Seven lithium cells lie side by side in a battery pack that will get knocked. Two of these parts, one toward each end of the cells, keep them apart. 800 a year.

Datum: the middle cell's axis, x along the row, y toward the front of the case.

- Cells: 18.4 mm in diameter, 65 mm long, at 19.5 mm pitch.
- The case's inner front lies at y 12.
- A circuit board lies at y −17.2. It has parts on it, so touch it only beyond x ±63.
- Ribs in the case stop the part endways at x ±71.8.
- Each cell is bonded into its place in both parts.

Along the cells there is room for 5 mm. The cells may warm up, and a fault in one must not set this part alight.

Everything here can be done in one flat profile, so I cut it from 3 mm flame-retardant ABS sheet and avoid a mould.

Seven 18.5 mm holes take the cells with 0.1 mm of play. At 19.5 mm pitch, only 1 mm would be left between neighbouring holes, too thin to cut cleanly. I run an 8 mm slot through the middle of the row and remove those necks. The webs that remain start about 2.8 mm wide and thicken outward, and they still keep the cells apart. But the slot leaves two strips that are joined only at the ends, and the one on the board's side is just 2.75 mm deep behind each cell and 125 mm long between the feet. It can't catch seven cells in a knock, so the bond in each hole must also hold the cell to the front strip, which is bonded to the case.

The part is 143 mm long, which leaves 0.3 mm to the rib at each end. Its straight front edge touches the case and is bonded there. On the other side, a 7 mm foot at each end stands on the board, while the edge between them stays 5 mm above the board, to leave room for its components.

CAD program (FreeCAD, mm):

```python
"""Cell spacer. Holds the cells apart; it stands on the board at its ends, and is bonded to the case along its top."""

import math
import FreeCAD as App
import Part
from FreeCAD import Vector

WALL = 2.5
DOCK_TOP = 46
BOX_FRONT = 87
BOARD_T = 1.6
PACK_Z = DOCK_TOP + 0.2
PACK_RIM = PACK_Z + WALL
PACK_BOARD_Z = PACK_RIM + 5
PACK_Y = 134
CELL_D = 18.4
CELL_Z = 72.5
CELL_YS = [PACK_Y + 19.5 * k for k in range(-3, 4)]  # seven cells in series
SPACER_T = 3
SPACER_HALF = 71.5


def chained(turns):
    """Arcs (start, middle, end) and the straights between them."""
    edges = []
    for k, (a, m, b) in enumerate(turns):
        if (a - b).Length > 1e-6:
            edges.append(Part.Arc(a, m, b).toShape())
        following = turns[(k + 1) % len(turns)][0]
        if (following - b).Length > 1e-6:
            edges.append(Part.LineSegment(b, following).toShape())
    return Part.Wire(edges)


def outline(*corners):
    """A face with corners (x, y) or (x, y, radius)."""
    points, turns = [Vector(c[0], c[1], 0) for c in corners], []
    for k, corner in enumerate(corners):
        p = points[k]
        if len(corner) < 3:
            turns.append((p, p, p))
            continue
        back = (points[k - 1] - p).normalize()
        on = (points[(k + 1) % len(points)] - p).normalize()
        half, middle = math.acos(back.dot(on)) / 2, (back + on).normalize()
        radius = corner[2]
        reach = radius / math.tan(half)
        turns.append((p + back * reach, p + middle * (radius / math.sin(half) - radius), p + on * reach))
    return Part.Face(chained(turns))


def cell_opening(xs, r, half):
    """Round holes in a row, joined by a gap from y = -half to y = half."""
    w = math.sqrt(r**2 - half**2)
    first, *inner, last = xs
    turns = [(Vector(x - w, -half, 0), Vector(x, -r, 0), Vector(x + w, -half, 0)) for x in inner]
    turns.append((Vector(last - w, -half, 0), Vector(last + r, 0, 0), Vector(last - w, half, 0)))
    turns += [(Vector(x + w, half, 0), Vector(x, r, 0), Vector(x - w, half, 0)) for x in reversed(inner)]
    turns.append((Vector(first + w, half, 0), Vector(first - r, 0, 0), Vector(first + w, -half, 0)))
    return Part.Face(chained(turns))


end, foot, top = SPACER_HALF, PACK_BOARD_Z + BOARD_T - CELL_Z, BOX_FRONT - WALL - CELL_Z
shape = outline((-end, foot), (7 - end, foot), (9 - end, -top, 1), (end - 9, -top, 1), (end - 7, foot), (end, foot), (end, top, 3), (-end, top, 3))
gaps = cell_opening([y - PACK_Y for y in CELL_YS], (CELL_D + 0.1) / 2, 4)

thickness = Vector(0, 0, SPACER_T)
result = shape.extrude(thickness).cut(gaps.extrude(thickness))
Part.show(result)
```
